Design the housing that tilts in a robot's wrist fork and holds the last drive. Zero is where the tilt axis crosses the tool axis.

- Right, at 88 mm: the tilt gearbox, with a 60 mm pilot and eight M10 on a 100 circle, reaching 17 mm in. It brings up to 1,600 N m. An 8 mm dowel, 50 mm straight below its centre, sets its angle and enters 10 mm.
- Left, at 88 mm: a hollow 70 mm journal entering 5 mm, with six M6 on a 55 circle. Cables come through its middle.
- Front, at 110 mm: the tool gearbox, with a body 126 across and 25 deep and eight M8 on a 144 circle. Its motor, 116 across the corners, reaches back to −80.
- Rear, at −78 mm: a light hood, with four M4 on a 140 circle.
- Top, 98 mm forward: the pin of a calibration gauge, in a 6 mm hole 8 mm deep.

The fork's cheeks stand at 92 mm each side. It works outdoors, and we build 500 a year.

The motor sets the core: a round bore of 124 mm leaves 4 mm at its corners, and 2 mm where it narrows to 120 just behind the tool gearbox. Round that I draw a barrel 152 mm across, widening to 164 at the front for the gearbox screws. The 14 mm wall at the rear is enough for M4 on a 140 circle. It leaves 4 mm outside the threads, which will do for a hood.

Two round hubs, about 135 mm across, run out to the faces at 88 mm and clear the cheeks by 4. From the right-hand face to the curved bore there are at least 27 mm of metal at the M10 screws, so their holes end blind.

Those screws have only 17 mm of thread, 1.7 diameters, for 1,600 N m. That is why I choose ductile iron over aluminium. It is sand cast, with the pilots and faces machined true to each other. A 42 mm hole in the left hub lets the cables in. A round boss stands underneath.

The part in build123d (millimetres):

```python
"""Tilt housing."""

import functools
import math
from typing import NamedTuple
from build123d import *

CUT = Mode.SUBTRACT
WAYS = {"+X": (1, 0, 0), "-X": (-1, 0, 0), "+Y": (0, 1, 0), "-Y": (0, -1, 0), "+Z": (0, 0, 1), "-Z": (0, 0, -1)}
PITCH = {3: 0.5, 4: 0.7, 5: 0.8, 6: 1, 8: 1.25, 10: 1.5, 12: 1.75, 16: 2, 20: 2.5, 24: 3}
CLEARANCE = {3: 3.4, 4: 4.5, 5: 5.5, 6: 6.6, 8: 9, 10: 11, 12: 13.5, 16: 17.5, 24: 28}
CLINCH_NUT = {4: (5.4, 7.9, 2), 6: (8.7, 11, 4)}  # shank, body, height
COUNTERBORE = {4: 8, 5: 10, 6: 11, 8: 15, 10: 18, 12: 20, 16: 26, 24: 50}


def on(way, x=0, y=0, z=0):
    """A place whose own z looks that way."""
    return Plane((x, y, z), x_dir=(0, 1, 0) if way[1] == "X" else (1, 0, 0), z_dir=WAYS[way]).location


def polar(r, angle):
    return r * math.cos(math.radians(angle)), r * math.sin(math.radians(angle))


def circle_of(d, count, start=0):
    return [polar(d / 2, start + 360 * k / count) for k in range(count)]


def oblong(x0, x1, y0, y1, r):
    return [(x0, y0, r), (x1, y0, r), (x1, y1, r), (x0, y1, r)]


class Facing(NamedTuple):
    """A round machined face at `at`, from diameter `inner` out to d, cleared to `high` above it."""
    name: str
    at: Location
    d: float
    inner: float = 0
    high: float = 7
    sunk: float = 0  # how deep it lies beside a wall


class Flat(NamedTuple):
    """An oblong machined face or pocket floor at `at`, with corners r, cleared to `high` above it."""
    name: str
    at: Location
    w: float
    h: float
    r: float
    high: float = 7
    sunk: float = 0


class Seat(NamedTuple):
    """A bore below `at`, opened from the diameter `cored`, with a lead-in chamfer."""
    name: str
    at: Location
    d: float
    depth: float
    cored: float = 0
    lead: float = 0.8
    sunk: float = 0


class Rim(NamedTuple):
    """The broken edge of the face at `at`. edge: its corners or its diameter."""
    name: str
    at: Location
    edge: list | float
    size: float = 0.5
    past: float = 2  # how far the chamfer runs out beyond the edge


class Holes(NamedTuple):
    """Holes below `at`: "clear", "tap" or "ream"; spot is the diameter and height of a counterbore above them."""
    name: str
    at: Location
    points: list
    d: float
    depth: float
    kind: str = "clear"
    spot: tuple = ()
    sunk: float = 0
    tip: float = 140  # the angle of the drill's point

    @property
    def drill(self):
        return {"clear": self.d, "tap": round(self.d - PITCH.get(self.d, 0) + 0.01, 1), "ream": self.d - 0.15}[self.kind]

    @property
    def drilled(self):
        return self.depth + {"clear": 0, "tap": 2.5 * PITCH.get(self.d, 0), "ream": 1}[self.kind]


class Bolts(NamedTuple):
    """Cap screws whose heads bear at `at`, through a grip, into the piece below."""
    name: str
    at: Location
    points: list
    m: int
    length: float
    grip: float

    def moved(self, place):
        return self._replace(at=place * self.at)

    def clear(self, sunk=0):
        return Holes(self.name, self.at, self.points, CLEARANCE[self.m], self.grip + 1, "clear", (COUNTERBORE[self.m], sunk) if sunk else ())

    def tapped(self, spot=(), through=0, sunk=0):
        depth = through + 2.5 * PITCH[self.m] if through else self.length - self.grip + 2 * PITCH[self.m]
        return Holes(self.name, self.at * Pos(0, 0, -self.grip), self.points, self.m, depth, "tap", spot, sunk)

    def clinched(self):
        """The holes for self-clinching nuts in the sheet below."""
        return Holes(self.name, self.at * Pos(0, 0, -self.grip), self.points, CLINCH_NUT[self.m][0], SHEET + 2)

    def places(self):
        return [self.at * Pos(*p) for p in self.points]


class Dowels(NamedTuple):
    """ISO 2338 pins that stand half above and half below the joint face `at`."""
    at: Location
    points: list
    d: float = 8
    length: float = 20

    def moved(self, place):
        return self._replace(at=place * self.at)

    def below(self):
        return Holes("dowel", self.at, self.points, self.d, self.length / 2, "ream")

    def above(self):
        return Holes("dowel", self.at * Rot(180, 0, 0), [(x, -y) for x, y in self.points], self.d, self.length / 2 + 1, "ream")

    def slot(self):
        """A radial slot below the face, so that a single pin only clocks what a pilot centres."""
        (x, y), = self.points
        return Flat("dowel slot", self.places()[0] * Rot(0, 0, math.degrees(math.atan2(y, x))), self.d + 3, self.d + 0.02, self.d / 2 - 0.1, self.length / 2)

    def places(self):
        return [self.at * Pos(x, y, -self.length / 2) for x, y in self.points]


class Reducer(NamedTuple):
    """A two-stage cycloidal reducer with its own output bearings: the case's flange seats on z = 0."""
    flange: float
    body: float
    thick: float
    back: float
    front: float
    carrier: float
    pilot: float
    case_bolts: Bolts
    output_bolts: Bolts
    dowel: Dowels
    ratio: float


STOCK, END_STOCK, DRAFT = 3, 5.8, 1.5
REDUCER_5 = Reducer(flange=189, body=156, thick=16, back=32, front=42, carrier=130, pilot=60, ratio=41,
                    case_bolts=Bolts("gearbox screws", Pos(0, 0, 16), circle_of(174, 12, 15), 8, 30, 16),
                    output_bolts=Bolts("hub screws", Pos(0, 0, 31), circle_of(100, 8, 22.5), 10, 80, 63), dowel=Dowels(on("-Z", z=-32), [(0, 50)]))
REDUCER_6 = Reducer(flange=160, body=126, thick=24, back=25, front=62, carrier=104, pilot=50, ratio=81,
                    case_bolts=Bolts("gearbox screws", Pos(0, 0, 24), circle_of(144, 8, 22.5), 8, 40, 24),
                    output_bolts=Bolts("disc screws", Pos(0, 0, 73), circle_of(78, 10, 18), 8, 25, 11), dowel=Dowels(Pos(0, 0, 62), [(39, 0)]))
TILT_BEARING = (70, 110, 20)
SHEET = 3
CHEEK_SEAT = 120
REDUCER_5_AT = on("-Y", y=-CHEEK_SEAT)
TILT_HUB = CHEEK_SEAT - REDUCER_5.back
TRUNNION_AT = on("+Y", y=TILT_HUB - 5)
TRUNNION_BOLTS = Bolts("trunnion screws", Pos(0, 0, 45), circle_of(55, 6), 6, 55, 45)
TILT_BACK, TILT_FACE = -78, 110
TILT_SKIN = [(0, TILT_BACK - 9), (76, TILT_BACK - 9), (76, 70, 30), (82, 86, 10), (82, TILT_FACE + 9), (0, TILT_FACE + 9)]
TILT_BOSS = [(0, 50), (45, 50), (42, 80, 4), (0, 83)]
TILT_ROOM = [(0, -135), (62, -120), (62, 70), (60, 80), (60, 150), (0, 165)]
REDUCER_6_AT, HOOD_AT = on("+X", TILT_FACE), on("-X", TILT_BACK)
HOOD_BOLTS = Bolts("hood screws", Pos(0, 0, 9), circle_of(140, 4, 45), 4, 16, 9)


def radial(at, r, angle, z):
    """A place on a round face about the z of `at`, looking outward."""
    return at * Rot(0, 0, angle) * on("+X", r, 0, z)


TILT_SEAT = radial(on("+X"), 82, 90, TILT_FACE - 12)


def outline(corners, inset=0, z=0, bevel=False):
    """A closed wire through corners (x, y, radius), drawn in by inset."""
    points = [Vector(c[0], c[1], z) for c in corners]
    hand = math.copysign(1, sum(a.cross(b).Z for a, b in zip(points, points[1:] + points[:1])))
    bends = []
    for k, corner in enumerate(corners):
        a, b = (points[k] - points[k - 1]).normalized(), (points[(k + 1) % len(points)] - points[k]).normalized()
        turn = math.atan2(a.cross(b).Z, a.dot(b))
        p = points[k] + Vector(0, 0, hand).cross(a + b) * (inset / (1 + a.dot(b)))
        r = max(corner[2] - inset * hand * math.copysign(1, turn), 1) if len(corner) > 2 else 0
        leg = r * math.tan(abs(turn) / 2)
        bends.append((p - a * leg, p + (b - a).normalized() * (r / math.cos(turn / 2) - r), p + b * leg) if r else (p,))
    edges = []
    for bend, following in zip(bends, bends[1:] + bends[:1]):
        edges += [Edge.make_line(bend[0], bend[2]) if bevel else Edge.make_three_point_arc(*bend)] if len(bend) > 1 else []
        edges.append(Edge.make_line(bend[-1], following[0]))
    return Wire(edges)


def turned(profile, at=Pos()):
    """A profile of (radius, z, fillet) revolved about z."""
    return Solid.revolve(Face(outline(profile)).moved(Plane.XZ.location), 360, Axis.Z).moved(at)


def ring(bore, d, z0, z1):
    return [(bore / 2, z0), (d / 2, z0), (d / 2, z1), (bore / 2, z1)]


def tiered(corners, levels, at=Pos()):
    """An outline lofted through levels of (z, inset)."""
    return Solid.make_loft([outline(corners, inset, z) for z, inset in levels], ruled=True).moved(at)


def slab(corners, low, high, edge=0, at=Pos(), draft=DRAFT):
    """An outline drawn to low and high with draft from z = 0, and rounded at its free ends."""
    with BuildPart() as part:
        add(tiered(corners, [(z, abs(z) * math.tan(math.radians(draft))) for z in sorted({low, 0, high})]))
        if edge:
            fillet([e for z in (low, high) if z for e in part.edges().filter_by_position(Axis.Z, z - 0.01, z + 0.01)], edge)
    return part.part.solid().moved(at)


def between_faces(x0, x1, y0, y1, at=Pos()):
    """What a casting may fill between machined faces that cross its parting: their stock, less the draft."""
    return slab(oblong(x0 - END_STOCK, x1 + END_STOCK, y0 - END_STOCK, y1 + END_STOCK, 10), -400, 400, at=at, draft=1.05)


def blend(part, solids, r):
    """Joins solids to the part that is being built, with a fillet along the seam."""
    add(solids)
    fillet(part.edges(Select.NEW), r)


def cutters(feature):
    """The solids that a machined feature takes away."""
    if isinstance(feature, Facing):
        return [turned(ring(feature.inner, feature.d, 0, feature.high), feature.at)]
    if isinstance(feature, Flat):
        floor = Face(outline(oblong(-feature.w / 2, feature.w / 2, -feature.h / 2, feature.h / 2, feature.r)))
        return [Solid.extrude(floor, (0, 0, feature.high)).moved(feature.at)]
    if isinstance(feature, Rim):
        slope = [(-feature.size - feature.past, -feature.past), (0.5, feature.size + 0.5)]
        if isinstance(feature.edge, list):
            return [tiered(feature.edge, [(z, -feature.past - 0.5) for z, _ in slope], feature.at) - tiered(feature.edge, slope, feature.at)]
        return [turned([(feature.edge / 2 - inset, z) for z, inset in (*slope, (0.5, -feature.past))], feature.at)]
    r = feature.d / 2
    if isinstance(feature, Seat):
        mouth = [(r, -feature.lead), (r + feature.lead, 0)] if feature.lead else []
        return [turned([(0, -feature.depth), (r, -feature.depth), *mouth, (r + feature.lead, 0.5), (0, 0.5)], feature.at)]
    core = r if feature.kind == "ream" else feature.drill / 2
    tip = [(0, -feature.depth)] if feature.kind == "clear" else [(0, -feature.drilled - core / math.tan(math.radians(feature.tip / 2))), (core, -feature.drilled), (core, -feature.depth)]
    mouth = [(feature.spot[0] / 2, 0), (feature.spot[0] / 2, feature.spot[1]), (0, feature.spot[1])] if feature.spot else [(0, 0)]
    hole = turned(list(dict.fromkeys([*tip, (r, -feature.depth), (r, 0), *mouth])))
    return [hole.moved(feature.at * Pos(*p)) for p in feature.points]


def machine(features):
    """Cuts faces, seats and holes into the part that is being built."""
    add([solid for feature in features for solid in cutters(feature)], mode=CUT, clean=False)


def calibration_seat(at, depth=8):
    """At a joint's zero a gauge's two pins enter this seat and its mate on the next link."""
    return Holes("calibration seat", at, [(0, 0)], 6, depth, "ream", tip=118)


TILT_DRIVE, TILT_IDLE = on("-Y", y=-TILT_HUB), on("+Y", y=TILT_HUB)
TILT_CUTS = [
    Facing("gearbox face", REDUCER_6_AT, 190, 100, 12), Seat("gearbox pilot", REDUCER_6_AT, REDUCER_6.body, REDUCER_6.back + 1, 118), REDUCER_6.case_bolts.moved(REDUCER_6_AT).tapped(),
    Facing("hood face", HOOD_AT, 190, 100, 12), HOOD_BOLTS.moved(HOOD_AT).tapped(),
    Facing("drive hub", TILT_DRIVE, 160), Seat("drive pilot", TILT_DRIVE, REDUCER_5.pilot, 5), REDUCER_5.output_bolts.moved(REDUCER_5_AT).tapped(), REDUCER_5.dowel.moved(REDUCER_5_AT).above(),
    Facing("trunnion hub", TILT_IDLE, 160), Seat("trunnion pilot", TILT_IDLE, TILT_BEARING[0], 5), Seat("cable way", TRUNNION_AT, 42, 28, lead=0), TRUNNION_BOLTS.moved(TRUNNION_AT).tapped(), calibration_seat(TILT_SEAT)]


@functools.cache
def tilt_skin():
    with BuildPart() as skin:
        add(turned(TILT_SKIN, on("+X") * Rot(0, 0, 90)))
        add(between_faces(TILT_BACK, TILT_FACE, -200, 200, on("-Y")), mode=Mode.INTERSECT)
        blend(skin, turned([(0, -TILT_HUB - STOCK), (66, -TILT_HUB - STOCK, 4), (70, 0), (66, TILT_HUB + STOCK, 4), (0, TILT_HUB + STOCK)], on("-Y")), 6)
        add(turned(TILT_BOSS, on("-Z")))
    return skin.part


with BuildPart() as housing:
    add(tilt_skin())
    add(turned(TILT_ROOM, on("+X") * Rot(0, 0, 90)), mode=CUT)
    machine(TILT_CUTS)

result = housing.part
```
